Needed 2,000 times a year, this housing encloses the belt drive that turns an evaporator's flask, and joins it to the tilting head. Measured from where the drive axis crosses the tilt axis, a bearing flange with a 48 mm spigot seats 26 mm toward the condenser, on four M4 screws in a 46 mm square, beside a rod holder on two M4 screws 19 mm toward the underside, 46.5 and 55.5 mm to the rear. The tilt journal bolts to a flat 74 mm to the rear, with four M4 screws on 34 × 16 mm and a cable through its middle. A 43 mm motor stands 47 mm to the rear on a plate with M4 screws 64 mm apart, seated 6 mm toward the flask, and a 4 mm locking pin with a 5.4 mm spring and a 10 mm button enters radially from below, 8.25 mm toward the flask. A 2 mm cover closes the side toward the flask with three M3 screws, one 36 mm to the front and two 66.5 mm to the rear, 58 mm apart; their heads must clear a 75 mm lock ring that turns with the flask and begins 28 mm toward it. Everything hung on the journal weighs under 60 N with full flasks, acting at the drive axis.

One piece has to give several accurate seats and a closed skin, and at this volume a die casting in A380 does both. It is open toward the flask, so a single core forms the room and all the lugs. The outside has 1° of draft, the inside 1.4°, and the walls are mostly about 3 mm.

Only the seats and holes are machined: the 48.05 mm spigot bore, the rear flat, the screw holes, the cable's hole, and a stepped bore of 4.1, 5.8 and 11 mm for the locking pin, its spring and its button. The casting leaves 0.4 to 1.3 mm of stock on the rear flat.

That rear wall thins to 2 mm at the open rim, too little for M4 threads. The journal's screws therefore run into lugs that give 8 mm of thread. The load on them is 60 N × 74 mm = 4.4 N·m; even across the short 16 mm spacing that is about 139 N a screw.

Three more lugs carry a cover. The outside is powder-coated, with the seats masked.

CAD program (CadQuery, mm):

```python
"""Drum. The origin is where the drive axis crosses the tilt axis; +Z points to the flask, +Y to the rear and +X to the underside."""

import cadquery as cq

AXIS_Y = -110
JOURNAL_SCREWS = [(x, s) for x in (-17, 17) for s in (-8, 8)]
DRUM_D, DRUM_L, DRUM_BACK, DRUM_WALL, COVER_T, SPIGOT_D = 88, 52, 74, 3, 2, 48.05
DRUM_END = DRUM_L / 2
COVER_Z = DRUM_END - COVER_T - 1  # sunk, so that its screws clear the lock ring
COVER_SCREWS = [(0, -36), (-29, 66.5), (29, 66.5)]
FLANGE_SCREWS = [(x, y) for x in (-23, 23) for y in (-23, 23)]
MOTOR_Y = 47
MOTOR_Z = 6
MOTOR_LUGS = (-32, 32)
CATCH_Z = 8.25
CATCH_D = 4
CATCH_CLIP = 31.2
CATCH_FLOOR = 37
CATCH_FACE = 43.4
CATCH_SPRING_D = 5.4
ROD_Y = -59
HOLDER_SCREWS = [(19, ROD_Y - AXIS_Y + y) for y in (-4.5, 4.5)]


def drum_outline(inset=0, back=DRUM_BACK):
    r = DRUM_D / 2 + 0.4 - inset
    c = 8 - inset
    return (
        cq.Workplane("XY", origin=(0, 0, DRUM_END))
        .moveTo(r, 0)
        .lineTo(r, back - inset - c)
        .tangentArcPoint((-c, c))
        .lineTo(c - r, back - inset)
        .tangentArcPoint((-c, -c))
        .lineTo(-r, 0)
        .threePointArc((0, -r), (r, 0))
        .close()
    )


CATCH_BORES = [(11, CATCH_FACE), (CATCH_SPRING_D + 0.4, CATCH_FLOOR), (CATCH_D + 0.1, CATCH_CLIP - 2)]


def make_drum():
    floor, rim = DRUM_WALL - DRUM_END, COVER_Z
    drum = drum_outline(back=DRUM_BACK + 1.3).extrude(-DRUM_L, taper=1).faces("<Z").edges().fillet(2)
    room = (
        drum_outline(DRUM_WALL - 0.2, DRUM_BACK + 0.8)
        .extrude(floor - DRUM_END, taper=1.4)
        .faces("<Z")
        .edges()
        .fillet(1)
    )
    drum = drum.cut(room)

    # lugs for cover, motor plate, journal and spindle lock
    for w, h, x, y, top in [
        (6, 9, 0, -37.5, rim),
        *((6, 9, x, 68, rim) for x, _ in COVER_SCREWS[1:]),
        *((14, 8, x * 1.1, MOTOR_Y, MOTOR_Z) for x in MOTOR_LUGS),
        *((8, 7, x, 69.5, 14) for x in (-17, 17)),
        (10, 7.8, 37, 0, 14),
    ]:
        lug = (
            cq.Workplane("XY", origin=(x, y, top))
            .rect(w - 4, h - 4)
            .offset2D(2)
            .extrude(floor - 1 - top, taper=-1.4)
        )
        drum = drum.union(lug)

    drum = drum.cut(cq.Workplane("XY").box(100, 10, DRUM_L).translate((0, DRUM_BACK + 5, 0)))

    bottom = cq.Workplane("XY", origin=(0, 0, -DRUM_END))
    drum = drum.cut(bottom.circle(SPIGOT_D / 2).extrude(DRUM_WALL))
    drum = drum.cut(
        cq.Workplane("XY", origin=(0, 0, -DRUM_END))
        .pushPoints(FLANGE_SCREWS + HOLDER_SCREWS)
        .circle(4.5 / 2)
        .extrude(DRUM_WALL)
    )
    drum = drum.cut(
        cq.Workplane("XY", origin=(0, 0, rim)).pushPoints(COVER_SCREWS).circle(3 / 2).extrude(-9)
    )
    drum = drum.cut(
        cq.Workplane("XY", origin=(0, 0, MOTOR_Z))
        .pushPoints([(x, MOTOR_Y) for x in MOTOR_LUGS])
        .circle(4 / 2)
        .extrude(-11)
    )
    drum = drum.cut(
        cq.Workplane("XZ", origin=(0, DRUM_BACK, 0))
        .pushPoints(JOURNAL_SCREWS)
        .circle(4 / 2)
        .extrude(DRUM_BACK - 62)
    )
    drum = drum.cut(cq.Workplane("XZ", origin=(0, DRUM_BACK, 0)).circle(12 / 2).extrude(DRUM_BACK - 66))
    for d, start in CATCH_BORES:
        drum = drum.cut(
            cq.Workplane("YZ", origin=(start, 0, CATCH_Z)).circle(d / 2).extrude(DRUM_D - start)
        )
    return drum


result = make_drum()
```
